Between neighbouring wheels of a pipette's volume counter, a small pinion passes on the carry. Two identical ones stand one above the other on a fixed 1.5 mm steel pin. Heights are from the face each stands on.
- Pin to wheel axis: 10.5 mm. The wheels are acetal, with 20-tooth gearing of module 0.75.
- Driving wheel: a plain drum of 8 mm radius up to height 0.9 or 1.0, then two teeth 1.6 mm high. A notch in the drum lies between them. Once a turn they must move the pinion a quarter turn.
- Between carries the drum must keep the pinion from turning.
- Driven wheel: a full gear from 2.7 to 4.0 or higher, always in mesh, with a drum of 8 mm radius above it.
- The second pinion stands on the first, 6 mm higher.
- Loads are light, without lubricant, at 4 to 40 °C.
- 100,000 a year, two in each pipette.

The centre distance settles the tooth count: 2 × 10.5/0.75 − 20 = 8 teeth. Two of them make the quarter turn.

The lock comes from tooth length. A tooth pointing straight at the driving wheel reaches to 10.5 − 3.75 = 6.75 mm from its axis, inside the drum's 8 mm. So every second tooth starts 1.5 mm up and passes above the drum. The four others go right down, and two of these ride on the drum and stop the pinion turning until the notch comes round.

All teeth end at 3.6 mm. That gives 0.9 mm of mesh with the driven gear and stays at least 0.4 mm below the drum over it.

The hub carries on to 6 mm, where it is the seat for the next pinion, so no spacer is needed. Its bore is 1.58 mm, for an easy fit on the pin.

It is moulded in nylon because that runs dry against acetal with less wear than acetal on itself.

The part in OpenSCAD (millimetres):

```openscad
// Carry pinion.

$fn = 96;

MODULE = 0.75;
PINION_TEETH = 8;
PINION_FACE = 3.6;
PINION_STEP = 1.5;
TOOTH_PLAY = 0.08;
WHEEL_STEP = 6;
PIN_D = 1.5;

eps = 0.01;
arc_steps = 12;

pitch_r = MODULE * PINION_TEETH / 2;
base = pitch_r * cos(20);
root = pitch_r - 1.25 * MODULE;
tip = MODULE * (PINION_TEETH / 2 + 1);
step = 360 / PINION_TEETH;

// Involute angle at radius r, in degrees.
function unwound(r) = tan(acos(base / r)) * 180 / PI - acos(base / r);

// Half the angle that a tooth spans at radius r.
function half(r) =
    (PI * MODULE / 2 - TOOTH_PLAY) / (2 * pitch_r) * 180 / PI
    + unwound(pitch_r) - unwound(max(r, base));

function flank_point(r) = r * [cos(half(r)), sin(half(r))];

// Points on the arc from a through b to c.
function arc(a, b, c) =
    let (
        u = b - a,
        v = c - a,
        centre = a + [v[1] * (u * u) - u[1] * (v * v),
                      u[0] * (v * v) - v[0] * (u * u)] / (2 * cross(u, v)),
        r = norm(a - centre),
        start = atan2(a[1] - centre[1], a[0] - centre[0]),
        end = atan2(c[1] - centre[1], c[0] - centre[0])
    )
    [for (i = [0 : arc_steps])
        let (t = start + (end - start) * i / arc_steps)
        centre + r * [cos(t), sin(t)]];

// One involute tooth on +x, with its foot sunk into the root circle.
module tooth() {
    flank = concat(
        [flank_point(root - 0.2)],
        arc(flank_point(base), flank_point((base + tip) / 2), flank_point(tip))
    );
    other = [for (i = [len(flank) - 1 : -1 : 0]) [flank[i][0], -flank[i][1]]];
    polygon(concat(flank, other));
}

difference() {
    union() {
        cylinder(r = root, h = PINION_FACE);

        // Every other tooth starts above the step.
        for (k = [0 : PINION_TEETH - 1]) {
            z = k % 2 == 1 ? 0 : PINION_STEP;
            rotate(step * k)
                translate([0, 0, z])
                    linear_extrude(height = PINION_FACE - z)
                        tooth();
        }

        cylinder(r = 1.8, h = WHEEL_STEP);
    }
    translate([0, 0, -eps])
        cylinder(r = PIN_D / 2 + 0.04, h = WHEEL_STEP + 2 * eps);
}
```
